A cleaner's brush roller has a hollow ABS core, open at one end. Design the piece that closes this end and carries the roller on its bearing. Heights are outward from the core's end face.

- The core is 17 mm outside with a bore of 13.6 at the face, which narrows inward by 0.6° a side. Rubber blades and bristle strips sit in its skin from radius 8 outward, ending 1 mm short of the face. They must not work out endways.
- The ball bearing is 5 x 11 x 5 mm and lies from 5.3 to 10.3. Only its inner ring may be touched.
- The bearing's fixed holder is 16 across and starts at 5.0, with a mouth 11.3 wide, and the roller's tunnel has a radius of 21.

The roller turns at 1,300 rpm among hair and dust. A jam beside this end loads the bearing with 13 N. 20,000 a year.

ABS bonds well to an ABS core, so the plug is a single ABS moulding, glued in. Its spigot is 13.54 across at the flange and 6 long, and tapers as the bore does. It is a sliding fit there with a film of glue, and is hollow with a wall of about 1.8.

A flange 23 across and 1.7 thick covers the core's end and the feet of the blades and strips, which can't slide out past it.

The journal is 4.92, which leaves room for adhesive in the bearing's 5 mm bore. Behind it a shoulder tapers from 6.8 to about 6.5 and ends at 5.3. It sets the bearing's place and touches only the inner ring.

A 2.6 hole runs up the middle to keep the section thin, so that the journal doesn't sink as it cools. With 13 N at the bearing's middle, the stress where journal meets shoulder is about 3 MPa.

A ring on the flange's outer face keeps hair off the bearing. Without it, hair would wind on the 3.3 mm of bare shoulder between flange and holder, and creep in through the gap of over 2 mm round the shoulder in the holder's mouth. The ring is 12 inside and 15 outside at its root, and reaches up to 4.5. Hair winds on the ring, and only a 0.5 mm gap is left at the holder.

CAD program (FreeCAD, mm):

```python
"""Roller plug. Closes the core's open end and carries the roller on its bearing; drawn outward from the core's end face."""

import math

import FreeCAD as App
import Part
from FreeCAD import Vector

DRAFT = 0.6
ROLLER_X = 71
TUNNEL_X = 76
FLANGE_D = 23
FLANGE_T = 1.7


def disc(d, z0, z1, draft=DRAFT):
    """Extrusion that is true to its outline at z0 and leans in toward z1 (out, if the draft is negative)."""
    height = abs(z1 - z0)
    base = Vector(0, 0, z0)
    direction = Vector(0, 0, z1 - z0)
    if not draft:
        return Part.makeCylinder(d / 2, height, base, direction)
    end_radius = d / 2 - height * math.tan(math.radians(draft))
    return Part.makeCone(d / 2, end_radius, height, base, direction)


CORE_BORE = 13.6

plug = disc(FLANGE_D, 0, FLANGE_T, 0)
core = disc(CORE_BORE - 0.06, 0, -6)
ring_top = TUNNEL_X - ROLLER_X - 0.5
ring = disc(15, FLANGE_T, ring_top).cut(disc(12, FLANGE_T, ring_top, -DRAFT))  # ring before the holder's mouth, against hair
shoulder = disc(6.8, FLANGE_T, TUNNEL_X - ROLLER_X + 0.3, 2)
pin = disc(4.92, FLANGE_T, TUNNEL_X - ROLLER_X + 5.3, 0)
plug = plug.multiFuse([core, ring, shoulder, pin]).removeSplitter()
plug = plug.cut(disc(CORE_BORE - 3.6, -6, 0))
plug = plug.cut(disc(2.6, 0, 8))

result = plug.removeSplitter()
Part.show(result)
```
